We need a suspension arm for a four-wheeled robot, one design for upper and lower positions: 320 a year. Datum is the inner pivot's axis, which runs fore and aft.

- Inner pivot: an 8 mm pin between two plates 70.5 mm apart. It turns in flanged bushes, 10 mm outside and 10 long, with 1 mm flanges.
- Outer pivot: parallel, 104 mm outboard. An upright 31.6 mm wide over its bush flanges turns there on a shoulder screw, 8 mm with a 50 mm shoulder and M6 thread.
- The arm swings from 22° below level to 10° above.
- The wheel's axle nut, on a washer 28 mm across, sits 28 mm above or below the outer pivot and reaches 33 mm inboard of it.

In a kerb strike the arm sees about 490 N along its length and 190 N fore and aft, the latter acting 70 mm outboard of the outer pivot. The hub motor's peak torque, 25 N m, is held by the upper and lower arms, whose pivots lie 56 mm apart, and can add 450 N fore and aft at the outer pivot. The arm works in wet grit.

The axle nut settles the plan. In full droop a solid lower arm would rise into it, so the outer end is a fork 32 mm wide, with its root 45 mm behind the pivot. The nut passes through, and the upright turns in the same fork with 0.4 mm of play. The inner end is open too, which leaves an H with a 14 mm crossbar.

Overall width is 68 mm: with two bush flanges that fills 70 of the 70.5 mm. One outer cheek is bored 8 mm and the other drilled for M6, so the 50 mm shoulder ends at the far cheek's inner face.

I mill it from 6061-T6 bar, 16 mm thick. Pockets 12.5 mm deep lighten both legs and open downward, so they hold no water. Each leg keeps 125 mm². The strike puts 190 × 174/50 + 245, about 900 N, into one leg, and the motor's torque 450 × 104/50, about 940 N more: together 15 MPa of direct stress. If one cheek takes the whole side force, bending adds 640 × 45/610 = 47 MPa. The sum is 62 MPa, and 6061-T6 yields at 240, so stiffness and bush width govern the arm, not strength.

The model, in CadQuery:

```python
"""Wishbone. H-shaped arm, upper and lower alike. It swings about y at its origin."""

import cadquery as cq

ARM_L = 104
ARM_W = 68
ARM_T = 16
FORK_W, FORK_DEPTH, ARM_WEB, FORK_R = 32, 45, 14, 7
POCKET_L, POCKET_W, POCKET_DEPTH, POCKET_Y = 80, 13, 12.5, (ARM_W + FORK_W) / 4  # under each side of a wishbone
PIN_D = 8
BUSH_D = 10
LEAD_IN = 0.3
SIDES = (-1, 1)


def fork(start, end, root):
    """The gap of a fork from start to end along x, rounded in the corners at its root."""
    return (
        cq.Workplane("XY")
        .box(end - start, FORK_W, 2 * ARM_T)
        .edges(f"|Z and {root}")
        .fillet(FORK_R)
        .translate(((start + end) / 2, 0, 0))
    )


pockets = (
    cq.Workplane("XY", origin=(ARM_L / 2, 0, -ARM_T / 2))
    .pushPoints([(0, side * POCKET_Y) for side in SIDES])
    .slot2D(POCKET_L, POCKET_W)
    .extrude(POCKET_DEPTH)
)

arm = (
    cq.Workplane("XZ")
    .center(ARM_L / 2, 0)
    .slot2D(ARM_L + ARM_T, ARM_T)
    .extrude(ARM_W / 2, both=True)
    .cut(fork(ARM_L - FORK_DEPTH, ARM_L + ARM_T, "<X"))
    .cut(fork(-ARM_T, ARM_L - FORK_DEPTH - ARM_WEB, ">X"))
    .cut(pockets)
)

# reamed holes with a lead-in at their mouths
arm = (
    arm.copyWorkplane(cq.Workplane("XZ", origin=(0, -ARM_W / 2, 0)))
    .pushPoints([(0, 0)])
    .cskHole(BUSH_D, BUSH_D + 2 * LEAD_IN, 90, depth=ARM_W / 2)
    .pushPoints([(ARM_L, 0)])
    .cskHole(PIN_D, PIN_D + 2 * LEAD_IN, 90, depth=ARM_W / 2)
)
arm = (
    arm.copyWorkplane(cq.Workplane("ZX", origin=(0, ARM_W / 2, 0)))
    .pushPoints([(0, 0)])
    .cskHole(BUSH_D, BUSH_D + 2 * LEAD_IN, 90, depth=ARM_W / 2)
    .pushPoints([(0, ARM_L)])
    .hole(6, depth=ARM_W / 2)
)

result = arm
```
